- Sheet for the rotor core of a two-pole DC motor. It carries alternating flux and holds the winding.
- Datum: the shaft axis.
- Shaft: a straight knurl, 22.08 mm over its crests, behind a 21.9 mm pilot.
- Stator bore: 71.4 mm, with a running gap of 0.7 mm.
- Core length: 154 mm. Flux: 4.5 mWb, half of it passing each side of the shaft, at 33 Hz.
- Winding: 1,000 conductors, 0.92 mm over the enamel, in 50 coils for a commutator of 50 bars; slot liners are 0.2 mm thick.
- Shock torque on the whole core: 20 N·m. Speed: 2,000 rpm.
- Winding temperature: about 165 °C.
- 924,000 pieces a year.

At over 900,000 a year the sheet belongs in a progressive die. It is 0.5 mm M400-50A, because the flux alternates throughout the core at 33 Hz.

The outside is 70 mm, as the gap requires. The 22 mm bore slides over the pilot and presses onto the knurl by 0.08 mm.

With twenty-five slots there are two commutator bars and 40 conductors to each. Those need 40 × 0.92² = 34 mm², and the slot offers about 57 mm² before its lining. Its flanks keep the teeth parallel at 2.5 mm, so the iron is equally loaded along the tooth. The 2 mm mouth lets the wires in one by one.

The slots stop at a radius of 20 mm. This leaves 9 mm of iron down to the bore, which carries 2.25 mWb over 154 mm at 1.6 T. Less iron would push more flux into the solid shaft and heat it.

CAD program (FreeCAD, mm):

```python
"""Armature lamination."""

import math
import FreeCAD as App
import Part
from FreeCAD import Vector

CORE_D = 70
CORE_BORE = 22
CORE_SHEET_T = 0.5
SLOTS, TOOTH_W, SLOT_ROOT, SLOT_TOP, SLOT_NECK, SLOT_MOUTH, SLOT_R = 25, 2.5, 20, 33.5, 34.2, 2, 0.4  # the yoke under the slots keeps the flux out of the solid shaft


def lean(length, angle):
    return length * math.tan(math.radians(angle))


def slot_flank(radius):
    """Half the width of a slot between parallel teeth."""
    return lean(radius, 180 / SLOTS) - TOOTH_W / 2 / math.cos(math.pi / SLOTS)


def both_sides(half):
    return [(x, -y) for x, y in half] + half[::-1]


SLOT = both_sides([(SLOT_ROOT, slot_flank(SLOT_ROOT)), (SLOT_TOP, slot_flank(SLOT_TOP)), (SLOT_NECK, SLOT_MOUTH / 2), (CORE_D / 2 + 0.5, SLOT_MOUTH / 2)])

# One slot, standing proud of both sides of the sheet
points = [Vector(x, y, -1) for x, y in SLOT]
slot = Part.Face(Part.makePolygon(points + points[:1])).extrude(Vector(0, 0, CORE_SHEET_T + 2))
corners = [e for e in slot.Edges
           if e.BoundBox.ZLength > CORE_SHEET_T and e.CenterOfMass.x < SLOT_TOP + 0.1]
slot = slot.makeFillet(SLOT_R, corners)

sheet = Part.makeCylinder(CORE_D / 2, CORE_SHEET_T)
sheet = sheet.cut(Part.makeCylinder(CORE_BORE / 2, CORE_SHEET_T + 2, Vector(0, 0, -1)))
sheet = sheet.cut([slot.rotated(Vector(0, 0, 0), Vector(0, 0, 1), i * 360 / SLOTS) for i in range(SLOTS)])

result = sheet
Part.show(result)
```
